Needed: the upper end of a small vessel for air-sensitive liquid, 200 a year. It carries the joint that the user opens for each refill. Depths are from its sealing face.
- Joint: CF40 to ISO 3669, 69.9 mm across and 12.7 mm thick, against a like flange. Copper gasket 48.1 x 36.8 x 2 mm; faces 0.1 mm apart when tight.
- Six 1/4-28 bolts on a 58.7 mm circle, nuts underneath.
- Vessel wall: 304L tube, 38.1 mm outside, 34.8 mm bore, coming from below, its square end at 5.2 mm.
- The gasket must be open to helium from outside for leak checks.
- The joint to the wall may leave no gap that traps gas or liquid on the inside.
- Vacuum to 2 bar gauge.

The standard fixes the seal: a 48.3 mm recess that centres the gasket, and a knife edge at 41.9 mm, 0.65 mm under the face. With the faces 0.1 mm apart the tips stand 1.4 mm apart, so each bites 0.3 mm into the copper.

What I choose is the joint to the tube. A socket 38.3 mm wide and 7.5 mm deep, cut from below, locates the tube on a shoulder. The bore above is 34.8 mm, flush with the tube's. The weld is made from inside, 4 mm below the recess floor, where a torch reaches it. The 0.1 mm gap round the tube then opens only to the outside.

Two opposed grooves, 1.5 mm wide and 1.2 mm deep, cut through the recess wall midway between bolts and let helium reach the gasket.

It is turned from 304L bar to match the tube, then drilled and slotted.

The part in build123d (millimetres):

```python
"""Cup flange."""

from math import radians, tan
from build123d import *

FLANGE_D, FLANGE_T, FLANGE_EDGE = 69.9, 12.7, 0.4
BOLTS, BOLT_CIRCLE, BOLT_HOLE, BOLT_HOLE_MOUTH = 6, 58.7, 6.7, 7.2
RECESS_D, RECESS_DEPTH = 48.3, 1.2
KNIFE_D, KNIFE_DEPTH, KNIFE_ANGLE, KNIFE_BACK_ANGLE = 41.9, 0.65, 20, 30
KNIFE_ROOT_R = 0.75  # at the wall, clear of the gasket
FLOOR_D = KNIFE_D - 2 * (RECESS_DEPTH - KNIFE_DEPTH) * tan(radians(KNIFE_BACK_ANGLE))
WALL_DEPTH = KNIFE_DEPTH + (RECESS_D - KNIFE_D) / 2 * tan(radians(KNIFE_ANGLE))
LEAK_W, LEAK_DEPTH = 1.5, 1.2
RIM_GROOVE_R, RIM_GROOVE_DEPTH = 0.5, 0.3
CUP_D = 38.1
CUP_WALL = 1.65  # stock 1.5 in tube
CUP_BORE = CUP_D - 2 * CUP_WALL
CUP_SOCKET_D, CUP_SOCKET_DEPTH = 38.3, 7.5
ON_BASE = (Align.CENTER, Align.CENTER, Align.MIN)


def corners(sketch, radius):
    """The corners of a half section that lie at this radius, lowest first."""
    return sketch.vertices().filter_by(lambda v: abs(v.X - radius) < 1e-6).sort_by(Axis.Y)


def cf40_blank():
    """CF40 flange, ISO 3669, with its sealing face on z = 0, looking up."""
    with BuildPart() as flange:
        with BuildSketch(Plane.XZ) as section:
            Polygon((0, -FLANGE_T), (FLANGE_D / 2, -FLANGE_T), (FLANGE_D / 2, 0), (RECESS_D / 2, 0),
                    (RECESS_D / 2, -WALL_DEPTH), (KNIFE_D / 2, -KNIFE_DEPTH),
                    (FLOOR_D / 2, -RECESS_DEPTH), (0, -RECESS_DEPTH), align=None)
            chamfer(corners(section, FLANGE_D / 2), FLANGE_EDGE)
            fillet(corners(section, RECESS_D / 2)[0], KNIFE_ROOT_R)
            with Locations((FLANGE_D / 2 + RIM_GROOVE_R - RIM_GROOVE_DEPTH, -FLANGE_T / 2)):
                Circle(RIM_GROOVE_R, mode=Mode.SUBTRACT)
        revolve(axis=Axis.Z)
        with PolarLocations(BOLT_CIRCLE / 2, BOLTS):
            CounterSinkHole(BOLT_HOLE / 2, BOLT_HOLE_MOUTH / 2, counter_sink_angle=90)
        with BuildSketch():  # two leak-check grooves
            Rectangle(LEAK_W, FLANGE_D + LEAK_W)
            Circle(RECESS_D / 2 - LEAK_W / 2, mode=Mode.SUBTRACT)
        extrude(amount=-LEAK_DEPTH, mode=Mode.SUBTRACT)
    return flange.part


with BuildPart() as flange:
    add(cf40_blank())
    Hole(CUP_BORE / 2)
    with Locations((0, 0, -FLANGE_T)):
        Cylinder(CUP_SOCKET_D / 2, CUP_SOCKET_DEPTH, align=ON_BASE, mode=Mode.SUBTRACT)

result = flange.part
```
